This part shuts the outer end of the reducer that bends a robot's wrist, and lets grease in there.

The datum is the reducer's axis and the outer face of its case. The case flange is 133 mm across and 22 mm thick. Twelve M5 x 35 screws on a 122 mm circle hold it to an iron housing. Their heads may bear on your part, but at least 8 mm of thread must stay in the housing. Inside, the reducer's carrier is 94 mm across, stands 2 mm out of the case and turns against it.

Grease comes from a hand gun through a standard M6 nipple with 5.5 mm of thread; allow 2 bar. The wrist swings in a cloth bag, so keep it light and low. 300 a year.

The screws that hold the reducer can hold the cap too. A 4 flange leaves 35 - 22 - 4 = 9 of thread in the housing.

Inside, a recess 100 across and 5 deep clears the turning carrier by 3 on every side. It leaves a ring about 8 wide within the screw holes, where flange sealant closes the joint.

The middle rises to 12, which makes it 7 thick over the recess. The nipple needs that for its 5.5 of thread. At 2 bar the stress is only about 0.75 x 0.2 x 50² / 7² = 8 MPa. The raised part is 110 across, so the M5 heads clear it by 1.75.

I choose 6061-T6, since this mass rides at the end of the arm. It is turned from bar, recessed on the mill and drilled in a jig. The nipple sits 28 off centre.

The model, in build123d:

```python
"""Bend cap."""

import math
from collections import namedtuple
from functools import cache
from build123d import *

FLIP = Rot(180, 0, 0)


def polar(r, angle):
    return r * math.cos(math.radians(angle)), r * math.sin(math.radians(angle))


PITCH = {3: 0.5, 4: 0.7, 5: 0.8, 6: 1, 8: 1.25, 10: 1.5, 12: 1.75, 16: 2, 20: 2.5}
CLEAR = {3: 3.4, 4: 4.5, 5: 5.5, 6: 6.6, 8: 9, 10: 11, 12: 13.5, 16: 17.5, 20: 22}
LEAD_IN = 0.5  # chamfer on seats, spigots and shaft ends
SLOT_PLAY = 1  # a dowel's slot is this much longer than it is wide
DRILL_POINT = 140
CENTRE = [(0, 0)]


class Ring(namedtuple("Ring", "count circle size length start")):
    """Screws on a bolt circle."""

    @property
    def spots(self):
        return [polar(self.circle / 2, self.start + 360 * k / self.count) for k in range(self.count)]


def spread(at, spots, z=0):
    return [at * Pos(x, y, z) for x, y in spots]


Cut = namedtuple("Cut", "kind at spots d depth raw", defaults=(0,))


def tap_drill(size, depth):
    """Diameter and full depth of the hole under a blind thread."""
    return size - PITCH[size], depth + 3 * PITCH[size]


def point_length(d):
    return d / 2 / math.tan(math.radians(DRILL_POINT / 2))


def revolved(points, radius=0):
    """A solid of revolution about z through (r, z) points, its corners rounded."""
    with BuildPart() as solid:
        with BuildSketch(Plane.XZ) as section:
            with BuildLine():
                Polyline(*points, close=True)
            make_face()
            if radius:
                fillet([v for v in section.vertices() if v.X > 0], radius)
        revolve(axis=Axis.Z)
    return solid.part


def curved_slot(width, radius, sweep):
    """sweep: from y to the centre of each round end."""
    with BuildSketch() as slot:
        SlotArc(Edge.make_circle(radius, start_angle=90 - sweep, end_angle=90 + sweep), width)
    return slot.face()


@cache
def cutter(kind, d, depth, raw):
    r = d / 2
    if kind == "tap":
        core, deep = tap_drill(d, depth)
        return revolved([(0, 0), (r, 0), (r, -depth), (core / 2, -depth), (core / 2, -deep), (0, -deep - point_length(core))])
    if kind in ("jig dowel", "blind"):
        return revolved([(0, 0), (r, 0), (r, -depth - 1), (0, -depth - 1 - 0.3 * d)])
    if kind in ("seat", "lead-in"):
        return revolved([(0, 0), (r + LEAD_IN, 0), (r, -LEAD_IN), (r, -depth), (0, -depth)])
    if kind == "spigot":
        return revolved([(r, 0), (raw / 2 + 1, 0), (raw / 2 + 1, depth), (r - LEAD_IN, depth), (r, depth - LEAD_IN)])
    if kind == "relief":
        return band(d, raw + 2, -depth, 0)
    if kind == "slot":
        with BuildSketch() as slot:
            SlotCenterToCenter(SLOT_PLAY, d)
        return Solid.extrude(slot.face(), (0, 0, -depth))
    if kind == "track":
        return Solid.extrude(curved_slot(d, *raw), (0, 0, -depth))
    if kind == "pad":
        return Solid.extrude(Face(raw.offset_2d(1)), (0, 0, depth))
    end = depth if kind == "face" else -depth
    return revolved([(0, 0), (r, 0), (r, end), (0, end)])


def holes(cuts):
    return [at * cutter(c.kind, c.d, c.depth, c.raw) for c in cuts for at in spread(c.at, c.spots)]


Turned = namedtuple("Turned", "outer inner grooves", defaults=((), ()))


def contour(steps, side):
    """(r, z) along the steps with the outside corners chamfered; side is 1 for a shaft and -1 for a bore."""
    points, z0, rows = [], steps[0], steps[1:]
    for k, (d, z1, *_) in enumerate(rows):
        drops = [side * (d - rows[j][0]) / 2 if 0 <= j < len(rows) else LEAD_IN for j in (k - 1, k + 1)]
        a, b = (min(max(drop, 0), LEAD_IN) for drop in drops)
        points += [(d / 2 - side * a, z0), (d / 2, z0 + a), (d / 2, z1 - b), (d / 2 - side * b, z1)]
        z0 = z1
    return [p for p, q in zip(points, [None, *points]) if q is None or math.dist(p, q) > 1e-6]


def band(inside, outside, z0, z1):
    return revolved([(inside / 2, z0), (outside / 2, z0), (outside / 2, z1), (inside / 2, z1)])


def turned(shape):
    outer = contour(shape.outer, 1)
    inner = contour(shape.inner, -1) if shape.inner else [(0, outer[0][1]), (0, outer[-1][1])]
    with BuildPart() as piece:
        add(revolved(outer + inner[::-1]))
        for d, z0, z1 in shape.grooves:
            add(band(d, d + 30, z0, z1), mode=Mode.SUBTRACT)
    return piece.part


NIPPLE_THREAD = 6
THIN_CORD = 1.5
Reducer = namedtuple("Reducer", "name outside flange body back front ring carrier rear out out_ring dowels bolted pilot input ratio rated grams ways seal")
J5_REDUCER = Reducer("cycloidal reducer, RV-25N class, 81 to 1, 245 N m", 133, 22, 110, -19, 22, Ring(12, 122, 5, 35, 15),
                     94, -24, 24, Ring(8, 76, 6, 50, 22.5), Ring(1, 76, 6, 16, 0), 1, 66, 26, 81, 245, 3800, Ring(2, 76, 6, 0, 90), (86, THIN_CORD))
CAP_T, CAP_H, CAP_ROOM = 4, 12, 5
J5_INLET = [(0, 28)]  # for the J5 reducer's grease
BEND_CAP = Turned([0, (J5_REDUCER.outside, CAP_T), (110, CAP_H)])
BEND_CAP_CUTS = [Cut("bore", FLIP, CENTRE, 100, CAP_ROOM), Cut("drill", Pos(0, 0, CAP_T), J5_REDUCER.ring.spots, CLEAR[5], CAP_T),
                 Cut("nut", Pos(0, 0, CAP_H), J5_INLET, NIPPLE_THREAD, CAP_H - CAP_ROOM)]

with BuildPart() as cap:
    add(turned(BEND_CAP))
    add(holes(BEND_CAP_CUTS), mode=Mode.SUBTRACT)

result = cap.part
```
